A small toy crawler has four dry spring struts, and this is the tube that guides the rod and carries the spring's upper end. Measure down the strut from its top eye.

A cap closes the tube at 7.5 mm. Its 4.7 mm stem reaches to 16.8, and a 2 mm cross screw at 10.5 holds it. The rod is 2.5 mm across with a 4.2 mm head, whose underside stands at 25 at ride height. It moves 7 mm up and 5 mm down, and this part must stop it on the way down. The spring is 10 mm outside and 8.8 inside, and its top coil rests at 15. The foot's hub, at 40.7 at ride height, rises with the rod.

The spring pushes with up to 2.3 N. The droop stop takes 12 N when the car is snatched up. Dust and grit; 240,000 a year.

The foot's hub comes up to 33.7 mm at full bump, so the tube ends at 33.5. The last 3.5 mm is a 2.7 mm guide for the rod. Its inner face, at 30, catches the head after exactly 5 mm of droop. There 12 N on the 8.1 mm² ring under the head is 1.5 MPa, so plain ABS is enough.

A 10.6 mm collar seats the spring at 15. Below it the tube is 8.2 mm across and tapers, which leaves the coil 0.3 mm or more all round. The bore also tapers, from about 5 mm at the cap to 4.5 at the guide, so the core pulls out upward and the head still passes.

It is injection moulded and parted at the collar. One slide forms the flat and the 2.3 mm hole for the cross screw.

The part in FreeCAD (millimetres):

```python
"""Strut body."""

import FreeCAD as App
import Part
from FreeCAD import Vector

SMALL = dict(d=2, pilot=1.6, clear=2.3, head=4.4, boss=4.6)  # holes for the 2 mm tapping screws
CAP_SEAT, COLLAR_END, BODY_END, GUIDE_L, CROSS_SCREW, SPRING_SEAT = 7.5, 15, 33.5, 3.5, 10.5, 10.6  # from the top eye
ROD_D = 2.5


def turned(profile):
    """A revolve of (radius, height) corners about the Z axis."""
    points = [Vector(r, 0, z) for r, z in profile]
    face = Part.Face(Part.makePolygon(points + points[:1]))
    return face.revolve(Vector(0, 0, 0), Vector(0, 0, 1), 360)


body = turned([(2.8, CAP_SEAT), (4.3, CAP_SEAT), (4.4, COLLAR_END - 1.5), (SPRING_SEAT / 2, COLLAR_END - 1.5), (SPRING_SEAT / 2, COLLAR_END), (4.1, COLLAR_END), (3.8, BODY_END - 0.6), (3.2, BODY_END),
               (ROD_D / 2 + 0.1, BODY_END), (ROD_D / 2 + 0.1, BODY_END - GUIDE_L), (2.25, BODY_END - GUIDE_L), (2.48, CAP_SEAT + 0.3)])
flat = Part.makeBox(6, 1.9, COLLAR_END - 1.5 - CAP_SEAT, Vector(-3, 4.1, CAP_SEAT))
body = body.cut(flat)  # a flat under the cross screw
body = body.cut(Part.makeCylinder(SMALL["clear"] / 2, 5, Vector(0, 0, CROSS_SCREW), Vector(0, 1, 0)))

result = body
Part.show(result)
```
